This sheet closes the magnetic path round the outside of a servo motor's stator. Sizes are from the motor's axis.

It goes over twelve wound teeth, 8.5 mm wide, whose ends lie on a 109.6 mm circle, every 30°. Between them the coil bobbins reach out to radius 54.12. The sheets are stacked to 55 mm, glued, warmed and pushed on endways.

An aluminium frame is then shrunk over the stack. Its bore is 117.8 JS7, with a lengthwise groove 6.3 mm wide that reaches radius 60.8, in line with one tooth. The core must not turn in the frame under 20 N m at 100 °C. Flux alternates at up to 200 Hz, and each tooth's flux parts to both sides. Yearly quantity: 648,000.

Half a tooth's flux runs each way, so the ring should be about 8.5 / 2 = 4.25 mm deep. It measures 4.8 mm between teeth and 4.2 mm behind them.

The bore is 108.4 mm, which clears the bobbins by 0.08 mm. The teeth reach further out, so each has a pocket 0.6 mm deep and 8.54 mm wide. The pockets lie on 109.58 mm and grip the teeth by 0.02 mm.

The outside is 118 ±0.055 mm, nominally 0.2 mm over the frame's bore. Aluminium outgrows steel by 0.11 mm up to 100 °C, so a grip remains. A key 6 mm wide stands out 1.5 mm into the groove in case it slips.

The material is M400-50A, 0.5 mm, with an insulating coat. A compound die cuts window and rim in one stroke, which keeps them concentric.

CAD program (CadQuery, mm):

```python
"""Yoke lamination."""

import cadquery as cq

STATOR_D = 118
SHEET_T = 0.5
SLOTS = 12
TOOTH_W = 8.5
STAR_D, STAR_PRESS, YOKE_BORE, TOOTH_PLAY = 109.6, 0.02, 108.4, 0.04
SLOT_PITCH = 360 / SLOTS
TAB_ANGLE = 255
TAB_W = 6
TAB_H = 1.5


def yoke_outline():
    tab = (
        cq.Workplane("XY")
        .box(2 * TAB_H, TAB_W, SHEET_T, centered=(True, True, False))
        .edges("|Z")
        .fillet(SHEET_T)
        .translate((STATOR_D / 2, 0, 0))
        .rotate((0, 0, 0), (0, 0, 1), TAB_ANGLE)
    )
    return cq.Workplane("XY").circle(STATOR_D / 2).extrude(SHEET_T).union(tab)


def yoke_window():
    """A shallow pocket takes the end of each tooth."""
    bore = cq.Workplane("XY").circle(YOKE_BORE / 2).extrude(SHEET_T)
    star = cq.Workplane("XY").circle((STAR_D - STAR_PRESS) / 2).extrude(SHEET_T)
    return (
        cq.Workplane("XY")
        .polarArray(YOKE_BORE / 2, SLOT_PITCH / 2, 360, SLOTS)
        .rect(TOOTH_W, TOOTH_W + TOOTH_PLAY)
        .extrude(SHEET_T)
        .intersect(star)
        .union(bore)
    )


result = yoke_outline().cut(yoke_window())
```
